This wall closes the back of a bench pipetting robot and carries its electronics, which need air and a safe earth. Seen from inside, with x from the middle and heights from the bench, it lies on two rear posts with inner edges at ±285 mm, flat from 76 to 676 mm up, with M4 threads at x = ±298 mm, heights 120, 380 and 645 mm. It takes a controller on six M3 standoffs (x = -142 and -38; 123, 222 and 321 mm) with a USB socket at -121, 132 mm; a 24 V supply with M4 threads (x = 95 and 145; 247 and 397 mm); a 26.5 x 46.5 mm mains inlet at 222, 250 mm with M3 screws 40 mm apart; and a cover on M3 screws (x = -174 and 277; 115 and 455 mm). Build 150 a year.

Nearly everything here is a hole in the right place, so I make the wall one flat sheet and let the laser cut it. No bend means no bending error between the holes. Steel DC01, 1.5 mm thick, takes pressed-in nuts, standoffs and studs, and can be earthed.

The sheet is 618 x 596 mm. It laps each post by 24 mm and stops 2 mm short of where the posts' corners begin to curve, so it lies flat.

Holes for screws that pass through are wider than the screws, 5 mm for M4. The 4.2 mm holes take the clinched M3 nuts and standoffs. The inlet's opening has 0.5 mm of play all round.

Two rows of nine slots, 40 x 3 mm, lie between controller and supply, one low and one high, so warm air can rise and leave.

Three 4 mm holes hold earth studs: for the incoming earth, the supply and the cover. The powder coat is masked there, and also under the heads of the six M4 screws into the posts, because the frame gets its earth from the wall through them.

CAD program (CadQuery, mm):

```python
"""Rear wall."""

import cadquery as cq

CLEAR = {2.5: 2.9, 3: 3.4, 4: 4.5, 5: 5.5, 8: 9}
CLINCH_HOLE = {3: 4.2, 4: 5.4}


def grid(xs, ys):
    return [(x, y) for x in xs for y in ys]


def pair(half, middle=0):
    return middle - half, middle + half


def row(count, pitch, middle=0):
    return [middle + (k - (count - 1) / 2) * pitch for k in range(count)]


THIN = 1.5
WALL, WALL_HOLES = (pair(309), (78, 674)), grid(pair(298), (120, 380, 645))
BAY_X = (-165, 268)
BAY_HOLES = grid((BAY_X[0] - 9, BAY_X[1] + 9), (115, 455))
BOARD_AT = (-97, 222)
BOARD_HOLES = grid((-45, 59), row(3, 99))
USB = (-24, -90)
SUPPLY_AT = (120, 322)
SUPPLY_HOLES = grid(pair(25), pair(75))
INLET_AT, INLET, INLET_HOLES = (222, 250), (27.5, 47.5), grid(pair(20), [0])
WALL_STUDS = [(240, 190), (150, 150), (100, 500)]
VENTS = grid(row(9, 10, 15), (125, 400))


def panel(xs, ys, radius):
    return (
        cq.Workplane("XY")
        .center(sum(xs) / 2, sum(ys) / 2)
        .rect(xs[1] - xs[0], ys[1] - ys[0])
        .extrude(THIN)
        .edges("|Z")
        .fillet(radius)
    )


def window(at, width, height):
    return panel(pair(width / 2, at[0]), pair(height / 2, at[1]), 1.5)


def shifted(origin, points):
    return [(origin[0] + x, origin[1] + y) for x, y in points]


wall = (
    panel(*WALL, 5)
    .cut(window(INLET_AT, *INLET))
    .cut(window(shifted(BOARD_AT, [USB])[0], 16, 16))
)

wall = (
    wall.faces(">Z")
    .workplane(origin=(0, 0, 0))
    .pushPoints(VENTS)
    .slot2D(40, 3, 90)
    .cutThruAll()
    .pushPoints(WALL_HOLES + shifted(SUPPLY_AT, SUPPLY_HOLES))
    .hole(5)
    .pushPoints(BAY_HOLES + shifted(BOARD_AT, BOARD_HOLES))
    .hole(CLINCH_HOLE[3])
    .pushPoints(shifted(INLET_AT, INLET_HOLES))
    .hole(CLEAR[3])
    .pushPoints(WALL_STUDS)
    .hole(4)
)

result = wall
```
